Design the turning cover on top of a camera head's round base. It shields a coiled ribbon cable, carries the camera's foot plate and holds the moving pan stop.

Heights are from the deck's top. The deck is 80 mm across and stands still. Parts that turn with the cap reach 37.2 mm from the axis and 14 mm up. The cap rests on a carrier, 31 mm across, at 15 mm. A 4.96 mm pilot rises through its centre, and three M2 screws on a 5 mm radius pass down from the foot plate into the spindle. A 2 mm dowel, also 5 mm out, on the side of the camera's upright and midway between two of the screws, rises to 17.5 mm and must let the cap on one way only.

A 2.5 mm stop dowel is pressed in 17.5 mm out, towards the camera's upright. It takes 0.45 N m. The foot plate needs an M2 thread 10.5 mm out on that side. Opposite the upright, a cable plug of 8 × 3.2 mm must pass. Volume: 20 a year.

A round cover in line with an 80 mm base is a turning job: 6061 bar, then drilled, tumbled and anodised.

The skirt is 2 mm thick, so its 76 mm bore clears the turning parts by 0.8 mm. It ends 0.5 mm above the deck, a narrow gap against dust that does not rub. The roof is 3 mm thick, which is enough for the M2 thread and for pressing in the stop dowel. At the stop that dowel sees 0.45/0.0175 = 26 N.

A 5 mm centre hole takes the pilot. The orienting dowel gets a 2.1 mm hole, loose enough that it only sets the angle and does not fight the pilot. Its lower edge is chamfered because the cap is lowered on blind. Turned by 60°, the cap also drops on, with the dowel in a 2.2 mm screw hole. The three screws then do not meet their threads, but the dowel was to let the cap on one way only, and as drawn it does not. It must become a 2.5 mm dowel, too thick for the screw holes, with its seat in the spindle bored to suit and 2.6 mm holes in the carrier and the cap. That leaves 5 − 1.3 − 2.5 = 1.2 mm between the cap's hole for it and the centre hole.

The cable hole is 9 mm, since the plug measures √(8² + 3.2²) = 8.6 mm across its corners. It sits 33 mm out, just inside the skirt, with its top edge broken to spare the ribbon.

The model, in CadQuery:

```python
"""Cap. z = 0 is the skirt's lower edge, 0.5 above the deck's top; the camera's upright is towards -X."""

import cadquery as cq

CLEAR = {1.6: 1.8, 2: 2.2, 2.5: 2.7, 3: 3.4}  # ISO 273
EDGE = 0.3
PRESS = 0.02
BODY_D = 80
CAP_H = 17.5
CAP_CHAMFER = 2
CAP_WALL, CAP_ROOF = 2, 3
RIBBON_HOLE_D, RIBBON_HOLE_R = 9, 33
PILOT_D = 5
HUB_SCREW_R = 5
HUB_PIN_D = 2
HUB_PIN_AT = (-HUB_SCREW_R, 0)
PIN_D = 2.5
CAP_PIN_R = 17.5
CAP_SCREW_X = -10.5

HUB_PIN_HOLE_D = HUB_PIN_D + 0.1
HUB_PIN_LEAD_IN = 0.2

cap = (
    cq.Workplane("XY")
    .circle(BODY_D / 2)
    .extrude(CAP_H)
    .faces(">Z")
    .chamfer(CAP_CHAMFER)
    .faces("<Z")
    .workplane()
    .hole(BODY_D - 2 * CAP_WALL, CAP_H - CAP_ROOF)
    .faces("<Z")
    .chamfer(EDGE)
)

# Holes from the top
cap = (
    cap.faces(">Z")
    .workplane(origin=(0, 0, CAP_H))
    .polarArray(HUB_SCREW_R, 0, 360, 3)
    .hole(CLEAR[2])
    .pushPoints([(CAP_SCREW_X, 0)])
    .hole(2)
    .pushPoints([(-CAP_PIN_R, 0)])
    .hole(PIN_D - PRESS)
    .pushPoints([(RIBBON_HOLE_R, 0)])
    .cskHole(RIBBON_HOLE_D, RIBBON_HOLE_D + 2 * EDGE, 90)
)

# Holes from the roof's underside
cap = (
    cap.faces("<Z")
    .workplane(offset=-(CAP_H - CAP_ROOF), origin=(0, 0, 0))
    .pushPoints([(0, 0)])
    .cskHole(PILOT_D, PILOT_D + 2 * EDGE, 90)
    .pushPoints([HUB_PIN_AT])
    .cskHole(HUB_PIN_HOLE_D, HUB_PIN_HOLE_D + 2 * HUB_PIN_LEAD_IN, 90)
)

result = cap
```
